- Piston of a cylinder that swings a rock breaker's arm. It must also brake the arm at the end of the inward stroke.
- The barrel's bore is 100 mm, honed. The rod is 50 mm, and its end can be machined to suit.
- In the cylinder's cap is a recess of 50.4 mm bore and 45 mm depth, with the oil port near its bottom. A one-way seal for a 50 mm diameter lies 5 to 12 mm inside its mouth.
- Braking takes the last 11° of the arm's swing. The oil trapped round the recess may reach 35 MPa.
- Working pressure is up to 24 MPa on either side; the greatest pull on the rod is 141 kN.
- 80 a year, in mineral oil.

To brake, the piston has to shut the port gradually. I give it a nose of 50 mm diameter and 44 mm length, which enters the cap's seal and traps the oil round it. The nose is hollow, with a row of six 0.6 mm holes through its wall. Four of them pass the seal one by one, so the way out shrinks as the arm slows. The arm meets its stop with the piston 3 mm off the cap, and the two holes nearest the body are still open then, so the oil is never shut in. A taper at the tip leads it into the seal.

The hollow, 40 mm wide, also takes the head of an M24 × 70 screw that holds the piston to the rod. At 141 kN the screw sees 400 MPa, so it is class 12.9. The rod sits 16 mm deep in a socket, where an O-ring stops oil from leaking past the screw.

The body is 45 mm long and 99.4 mm in diameter, clear of the bore. A guide ring carries it, with a seal beside it. C45, turned: lands, grooves and socket in one chucking, the nose in a second.

The model, in FreeCAD:

```python
"""Swing piston."""

import FreeCAD as App
import Part
from FreeCAD import Vector

BORE, ROD, PISTON = 100, 50, 45
BOLT, RECESS, SOCKET = 24, (40, -3), 16
GUIDE, SEAL = (16, 10), (29, 10)
NOSE = 44
CUSHION = 50
CUSHION_HOLE, CUSHION_HOLES = 0.6, range(4, 30, 5)  # from the nose's root
SEAL_DEPTH, GUIDE_DEPTH, O_GROOVE, O_DEPTH = 7.5, 1.5, 6, 4
ROD_RING = PISTON - 11
CLEAR = {8: 9, 10: 11, 12: 13.5, 16: 17.5, 24: 26, 36: 39, 48: 50}


def section_of(profile):
    """The half section of a round piece about Z, from (diameter, z) corners."""
    points = [Vector(d / 2, 0, z) for d, z in profile]
    return Part.Face(Part.makePolygon(points + points[:1]))


def groove(surface, floor, start, width):
    return [(surface, start), (floor, start), (floor, start + width), (surface, start + width)]


def piston_profile():
    """Guide ring and seal outside; an O-ring in the rod's socket shuts the way through the bolt hole."""
    outer, (recess, depth), socket = BORE - 0.6, RECESS, ROD + 0.05
    nose = [(recess, -NOSE), (CUSHION - 3, -NOSE), (CUSHION, 4 - NOSE), (CUSHION, 0)]
    return [*nose, (BORE - 8, 0), (BORE - 8, 14), (outer, 14),
            *groove(outer, BORE - 2 * GUIDE_DEPTH, *GUIDE),
            *groove(outer, BORE - 2 * SEAL_DEPTH, *SEAL),
            (outer, PISTON - 1), (outer - 2, PISTON),
            (socket + 2, PISTON), (socket, PISTON - 1),
            *reversed(groove(socket, ROD + 2 * O_DEPTH, ROD_RING, O_GROOVE)),
            (socket, PISTON - SOCKET), (CLEAR[BOLT], PISTON - SOCKET),
            (CLEAR[BOLT], depth), (recess, depth)]


part = section_of(piston_profile()).revolve(Vector(0, 0, 0), Vector(0, 0, 1), 360)
holes = [Part.makeCylinder(CUSHION_HOLE / 2, CUSHION, Vector(0, 0, -z), Vector(0, 1, 0))
         for z in CUSHION_HOLES]

result = part.cut(holes)
Part.show(result)
```
